- Seals the lid joint of a box that holds a battery and motors under water.
- Groove in the box's flange: 3.8 mm wide, 2.3 mm deep. Its centre line is a rectangle of 208.8 x 133.3 mm with corners of radius 7.4.
- The lid is flat over the groove and closes plastic on plastic onto the flange. Its 20 screws stand at most 46 mm apart.
- Pressure: 24.5 kPa from outside, 2.5 m of water.
- Chlorinated or salt water for years; the joint may be reopened for service.
- It is laid in by hand, and mustn't have a spot that leaks.
- 20,000 a year.

A cut and glued cord would have a joint that can leak, so the gasket is moulded as one closed ring, in the groove's own shape. It then lies in the groove without being stretched round the tight corners.

The section is round, 3 mm. The lid presses it to the groove's 2.3 mm, a squeeze of 23%, which leaves something in hand where the flange sags between screws. It fills about 81% of the groove, and before the lid closes 0.4 mm is free on each side, so the rubber has somewhere to go and the lid closes fully.

EPDM stands chlorine, salt and long compression.

It is compression moulded. The mould parts at mid-height, so any flash points sideways into the free room and not at the two sealing faces.

CAD program (build123d, mm):

```python
"""Box gasket. A moulded round cord; the cover squeezes it by a quarter."""

from math import radians, tan
from build123d import *

DRAFT = 0.6
BOX_HALF = 104
BOX_Y = (17.5, 150)
BOX_R = 7
GASKET, GROOVE = 3, (3.8, 2.3)


def lean(height, angle=DRAFT):
    return abs(height) * tan(radians(angle))


def slab(x, y, z, r=0, draft=0, way="z"):
    """A block over three spans, with corners of radius r; it narrows from the first end of its span along way to the second."""
    (u, v, w), plane = {"z": ((x, y, z), Plane.XY), "x": ((y, z, x), Plane.YZ), "y": ((z, x, y), Plane.ZX)}[way]
    with BuildPart() as part:
        for level, inset in zip(w, (0, lean(w[1] - w[0], draft))):
            with BuildSketch(plane.offset(level)), Locations((sum(u) / 2, sum(v) / 2)):
                size = abs(u[1] - u[0]) - 2 * inset, abs(v[1] - v[0]) - 2 * inset
                RectangleRounded(*size, max(r - inset, 0.3)) if r else Rectangle(*size)
        loft(ruled=True)
    return part.part


def span(middle, size):
    return middle - size / 2, middle + size / 2


def box_outline(grow, z0, z1, draft=0, r=None):
    return slab(span(0, 2 * (BOX_HALF + grow)), (BOX_Y[0] - grow, BOX_Y[1] + grow), (z0, z1), r or BOX_R + grow, draft)


middle = GROOVE[0] / 2 - 1.5
with BuildPart() as gasket:
    add(box_outline(middle + GASKET / 2, 0, GASKET) - box_outline(middle - GASKET / 2, 0, GASKET))
    fillet(gasket.edges().filter_by(Plane.XY), GASKET / 2 - 0.1)

result = gasket.part
```
